- Purpose: keeps dust and splashing water (IP54) out of a robot's hull, between its rim and a flat lid of 1.5 mm sheet, 300 x 628.
- Datum: the lid's middle line, and its front edge.
- The hull's rim: 12 wide along both sides, from 138 to 150 off the middle line; at the front it reaches back to 28, and at the rear it starts at 604.
- Side screws: M4, 146 off the middle line, at 47, 81, 115, 183, 251, 319, 387, 455, 523 and 591.
- End screws: M4, at 12 and 616, on the middle line and 90 to either side.
- Metal rings round the screws hold the lid 2 mm off the rim. They are 6 across at the sides and 8 at the ends.
- The lid comes off for service and takes the seal with it.
- 40 a year.

Thin sheet between screws up to 90 apart can't press hard on solid rubber, so the seal is soft closed-cell EPDM foam. It is 3 mm thick and squeezed to 2 by the rings, a third of its height.

It is cut in one piece, since every joint in a frame is a possible leak. Forty a year don't pay for a cutting die, so a laser cuts it. An adhesive face keeps it on the lid.

The outline follows the lid. The opening is 276 wide and runs from 24 to 606, which covers the full 12 of the side rims. A closed hole round a side ring would leave a 1 mm web at the edge, which would tear. Those holes are therefore open to the outside, and 5 mm of foam remains unbroken inside each. The six end holes are 8 across and closed, with plenty of foam round them.

The model, in CadQuery:

```python
"""Deck gasket. The deck is the lid: its middle line is x = 0, its front edge y = -20, and the foam sticks to it at z = 3."""

import math
import cadquery as cq

HULL_X = 150
SIDE_T = 8
HULL_IN = HULL_X - SIDE_T
SEAM_X = HULL_X - SIDE_T / 2
SILL_W = 4
LIP_FRONT = 8
LIP_REAR = 584
DECK_FRONT = -20
DECK_REAR = 608
GASKET_T = 3
LIMITER_D = 6
WIDE_LIMITER_D = 8
DECK_SCREWS, HOOD_SCREW_Y = [27 + 68 * k for k in range(9)], 61
WING_SCREW_Y = DECK_SCREWS[2]
LIP_SCREWS = [(x, y) for y in (-8, 596) for x in (-90, 0, 90)]
HOOD_REAR = 207
SIDES = {1: "left", -1: "right"}


def panel(x0, x1, y0, y1, r):
    return (
        cq.Workplane("XY", origin=((x0 + x1) / 2, (y0 + y1) / 2, 0))
        .rect(x1 - x0, y1 - y0)
        .extrude(GASKET_T)
        .edges("|Z")
        .fillet(r)
    )


HOOD_SCREWS, WING_SCREWS = ([(s * SEAM_X, y) for s in SIDES] for y in (HOOD_SCREW_Y, WING_SCREW_Y))
FRONT_DECK_SCREWS = [(s * SEAM_X, y) for s in SIDES for y in DECK_SCREWS if y < WING_SCREW_Y]
MODULE_SCREWS = [(s * SEAM_X, y) for s in SIDES for y in DECK_SCREWS if y > HOOD_REAR]
SEAM_SCREWS = HOOD_SCREWS + WING_SCREWS + FRONT_DECK_SCREWS + MODULE_SCREWS


def gasket(edge, opening, corner, screws, limiter, at_edge):
    """Self-adhesive foam. The holes hold the limiters; those at the edge are open to it, and leave a land of 5."""
    holes = cq.Workplane("XY").pushPoints(screws).circle(limiter / 2).extrude(GASKET_T)
    slots = (
        cq.Workplane("XY")
        .pushPoints([((x + math.copysign(edge[0], x)) / 2, y) for x, y in at_edge])
        .slot2D(edge[0] - SEAM_X + LIMITER_D, LIMITER_D)
        .extrude(GASKET_T)
    )
    return (
        panel(-edge[0], *edge, 3)
        .cut(panel(-opening[0], *opening, corner))
        .cut(holes)
        .cut(slots)
    )


def make_deck_gasket():
    return gasket(
        (HULL_X, DECK_FRONT, DECK_REAR),
        (HULL_IN - SILL_W, LIP_FRONT - 4, LIP_REAR + 2),
        8,
        LIP_SCREWS,
        WIDE_LIMITER_D,
        SEAM_SCREWS,
    )


result = make_deck_gasket()
```
